We need the lit strip in the nose of a small camera drone. It spreads the light of a row of lamps and closes the nose against grass and knocks. Measure x from the centre plane, y toward the tail and z from the floor, in mm.

The opening is 43.8 wide. Its top edge is at z 44.5; its lower edge is at z 41.4 in the middle and drops to 38.8 near x ±20.7. A separate rim round the opening will be bonded to the strip, reaches 1.2 outside its edge and ends at y −68.9; the strip should lie about level with it.

Behind the opening, two ledges at x ±7 end at y −64.65 with their tops at z 41.4, and a land above ends at y −64.7, z 44.5. The strip must not pull out forward past these. The lamp board's face is at y −62.6. Yearly need: 100,000.

The strip has to pass and spread light and survive knocks, so it is smoked polycarbonate of a light-diffusing grade, injection moulded; the tint alone would leave each lamp visible as a dot. Its outline follows the opening with 0.1 mm of play, 2.9 mm high in the middle and about 5 mm at the ends, and narrows toward the face by 0.6° of draft. Only under the ends is the gap wider, up to about 0.75 mm; the rim covers it.

A flange 18 mm wide and 1 mm thick stands on the back, from z 39 to 44.9. It catches behind both ledges and behind the land, so the strip can't come out forward, and the bonded rim stops it going back. The flange ends 1 mm short of the lamp board.

The body of the strip is 3.75 mm deep, which puts its face at y −68.35, half a millimetre inside the rim's front. From a slanted crease near each end the face falls back by 8°. Two ribs 0.6 mm wide cross the face at x ±12.4 and stand 0.15 mm proud.

CAD program (CadQuery, mm):

```python
"""Light strip."""

import math
import cadquery as cq

WALL = 1.0
DRAFT = 0.6
STRIP = [(16.9, 41.5, 4), (21.8, 38.0, 1.5), (21.8, 44.4, 2.1)]
STRIP_FACE = -68.5
STRIP_BACK = -64.6
STRIP_CREASE, STRIP_WING, STRIP_RIBS = ((19, 40), (14.4, 45)), 8, 12.4  # the ends fall back by so many degrees from a slanted crease; two fine ribs cross the middle
STRIP_FLANGE = (9, 39, 44.9)


def slope(degrees):
    return math.tan(math.radians(degrees))


def strip_outline():
    half = [(x, z) for x, z, _ in STRIP]
    points = half + [(-x, z) for x, z in half[::-1]]
    inner, low, high = (r for _, _, r in STRIP)
    return (
        cq.Sketch()
        .polygon(points + points[:1])
        .vertices(">>Y[1]").fillet(inner)
        .reset()
        .vertices("<Y").fillet(low)
        .reset()
        .vertices(">Y").fillet(high)
        .reset()
    )


half, foot, top = STRIP_FLANGE
face = STRIP_FACE + 0.15
strip = (
    cq.Workplane("XZ", origin=(0, STRIP_BACK, 0))
    .placeSketch(strip_outline())
    .extrude(STRIP_BACK - face, taper=DRAFT)
)

low, high = (cq.Vector(x, face, z) for x, z in STRIP_CREASE)
crease = (high - low).normalized()
wedge = (
    cq.Workplane(cq.Plane(origin=low, xDir=cq.Vector(crease.z, 0, -crease.x), normal=crease))
    .polyline([(0, 0), (10, 10 * slope(STRIP_WING)), (10, -1), (0, -1)])
    .close()
    .extrude(10, both=True)
)
strip = strip.cut(wedge).cut(wedge.mirror("YZ"))

rib_foot, rib_top = STRIP[0][1] + 0.2, STRIP[2][1] - 0.2
ribs = (
    cq.Workplane("XZ", origin=(0, face + 0.1, 0))
    .pushPoints([(s * STRIP_RIBS, (rib_foot + rib_top) / 2) for s in (1, -1)])
    .rect(0.6, rib_top - rib_foot)
    .extrude(0.25)
)
strip = strip.union(ribs)

# the flange, which stands behind the two ledges and the land above
flange = cq.Workplane("XY").box(2 * half, WALL, top - foot, centered=(True, False, False)).translate((0, STRIP_BACK, foot))
strip = strip.union(flange)

result = strip
```
